A long toothed belt joins two hand-turned height screws on our back gauge, and an idler roller tensions it. The roller's bracket needs a seat under the gauge's tie, a steel tube 40 wide and 60 high with a 3 mm wall. Datum: the tube's underside. The belt, 15 wide, runs with its middle 81 below this. The bracket is a flat plate, 40 wide, with an 11 mm slot for two M10 screws 30 apart, and it slides 110 along them. It lies flat under the seat, and its roller, 20 wide, has its middle 47 below the seat's face. Sliding the bracket must move the roller at least 30 across the belt, which runs along the tie. Forces are small: 50 N on a crank of 42 mm, over a pulley of 16 mm radius, pulls the belt with about 130 N. Dusty surroundings. 300 a year.

The seat has to bridge 81 - 47 = 34 mm. A piece of 35 mm square bar comes within 1 mm of that, and the 20 mm roller still covers the 15 mm belt. So the part is sawn from S235 bar, drilled and tapped, with no face to mill. It is welded under the tie, because the tube's 3 mm wall is too thin for an M10 thread.

It is 60 long, for two threads 30 apart.

The line of these threads sets the way the bracket slides. I turn it 20 degrees from the tie: 110 x sin 20 = 38 mm across the belt, where 30 are asked. Set square to the tie, the holes would lie 15 mm from the middle of a 35 mm bar and break out of its sides. At 20 degrees they lie only 5 off.

The threads are 20 deep, and their core holes end 10 mm short of the tube.

The model, in build123d:

```python
"""Lift idler pad. Welded under the tie; the idler's bracket lies on z = 0."""

import math
from build123d import *

X, Y, Z = Vector(1, 0, 0), Vector(0, 1, 0), Vector(0, 0, 1)
PITCH = {3: 0.5, 4: 0.7, 5: 0.8, 6: 1, 8: 1.25, 10: 1.5, 12: 1.75, 16: 2, 20: 2.5, 24: 3}
LIFT_PAD = (60, 35)
LIFT_IDLER_SKEW = 20
IDLER_SCREWS = (-75, -105)


def at(point, z=Z, x=None):
    """A place whose own z, and x if given, point these ways."""
    z = Vector(z)
    return Location(Plane(origin=point, x_dir=(X if abs(z.X) < 0.9 else Y) if x is None else x, z_dir=z))


def polar(radius, angle):
    return radius * math.cos(math.radians(angle)), radius * math.sin(math.radians(angle))


def span(size):
    return -size / 2, size / 2


def block(xs, ys, zs, mode=Mode.ADD):
    with Locations((sum(xs) / 2, sum(ys) / 2, sum(zs) / 2)):
        Box(abs(xs[1] - xs[0]), abs(ys[1] - ys[0]), abs(zs[1] - zs[0]), mode=mode)


def boss(points, way, d, length, mode=Mode.ADD):
    with Locations(*[at(p, way) for p in points]):
        Cylinder(d / 2, length, align=(Align.CENTER, Align.CENTER, Align.MIN), mode=mode)


def drill(points, way, d, depth):
    boss(points, way, d, depth, Mode.SUBTRACT)


def counterbore(points, way, d, depth, head, sunk):
    drill(points, way, d, depth)
    drill(points, way, head, sunk)


def tap(points, way, d, depth):
    """Blind tapped holes; the core hole goes three pitches further."""
    counterbore(points, way, round(d - PITCH[d], 1), depth + 3 * PITCH[d], d, depth)


length, size = LIFT_PAD
with BuildPart() as pad:
    block(span(length), span(size), (0, size))
    tap([(*polar(r, -LIFT_IDLER_SKEW), 0) for r in span(IDLER_SCREWS[0] - IDLER_SCREWS[1])], Z, 10, 20)

result = pad.part
```
